- Bridges the gap between two electronics modules in a round robot base and carries the cables across.
- Datum: the base's vertical axis and the gap's middle bearing.
- Supports: two level ledges with M5 threads, 280 mm from the axis and 46° either side of the middle.
- The housing's wall is 287 mm from the axis at this height.
- Cables up to 7 mm thick climb past at 228 mm, and at 282 mm between the ledges.
- Signal cables must stay apart from motor cables all the way across.
- Cables are held by push-in ties for a 5.4 mm hole, which can be fitted from either side.
- The robot moves fast, so the bridge must not flap or chafe a cable.
- Three per robot, 600 a year.

The two supports are 2 × 280 × sin 46° = 403 mm apart, but cables climb on both sides of the way between them. The tray is therefore a curved strip from radius 238 to 270 mm, which leaves at least 6 mm to those cables. Only its two ears reach out to 286 mm for the M5 screws.

- It is cut by laser from 5052 aluminium. At 3 mm it is 3.4 times as stiff as a 2 mm strip over this span.
- Signals lie on top, on three tie holes at radius 261 mm. Motor cables hang underneath, on four holes at 246 mm. The metal separates them. An eighth hole, at 246 mm and 23°, takes one more tie.
- All tie holes are 5.4 mm, with at least 5 mm of metal to the edge.
- Corners are rounded to 4 mm and edges broken on both sides, so no cable is cut.

The part in OpenSCAD (millimetres):

```openscad
// Cable tray.

$fn = 96;

CLEAR_M5 = 5.5;
CLINCH = [5.4, 0.9, 7.9, 2];  // self-clinching nut M4: hole, shank's length, body, its height
LEDGE_R = 280;
STAY_EAR = 6;
TRAY_IN = 238;
TRAY_OUT = 270;
TRAY_T = 3;
TRAY_ANGLE = 46;
TRAY_EAR = [4, 1.5];
SIGNAL_R = 261;
POWER_R = 246;
SIGNAL_TIES = [-23, 0, 23];
POWER_TIES = [-34.5, -11.5, 11.5, 34.5];
BRIDGE_TIE = 23;
TIE_HOLE = CLINCH[0];

CORNER_R = 4;
ARC_STEP = 0.5;  // degrees per facet of the large arcs
eps = 0.01;

function polar(radius, angle) = [radius * cos(angle), radius * sin(angle)];

function arc(radius, start, end) =
    let (n = ceil(abs(end - start) / ARC_STEP))
    [for (i = [0:n]) polar(radius, start + (end - start) * i / n)];

module holes(spots, d, depth) {
    for (p = spots)
        translate([p[0], p[1], -eps])
            cylinder(d = d, h = depth + 2 * eps);
}

// Rounds the outer and the inner corners of a profile.
module rounded(r) {
    offset(r = -r) offset(delta = r)
        offset(r = r) offset(delta = -r)
            children();
}

TRAY_HOLES = concat(
    [for (a = SIGNAL_TIES) polar(SIGNAL_R, a)],
    [for (a = concat(POWER_TIES, [BRIDGE_TIE])) polar(POWER_R, a)]
);

inside = TRAY_ANGLE - TRAY_EAR[0];
outside = TRAY_ANGLE + TRAY_EAR[1];

module outline() {
    polygon(concat(
        arc(TRAY_IN, -outside, outside),
        arc(LEDGE_R + STAY_EAR, outside, inside),
        arc(TRAY_OUT, inside, -inside),
        arc(LEDGE_R + STAY_EAR, -inside, -outside)
    ));
}

difference() {
    linear_extrude(height = TRAY_T)
        rounded(CORNER_R) outline();
    holes([for (side = [-1, 1]) polar(LEDGE_R, side * TRAY_ANGLE)], CLEAR_M5, TRAY_T);
    holes(TRAY_HOLES, TIE_HOLE, TRAY_T);
}
```
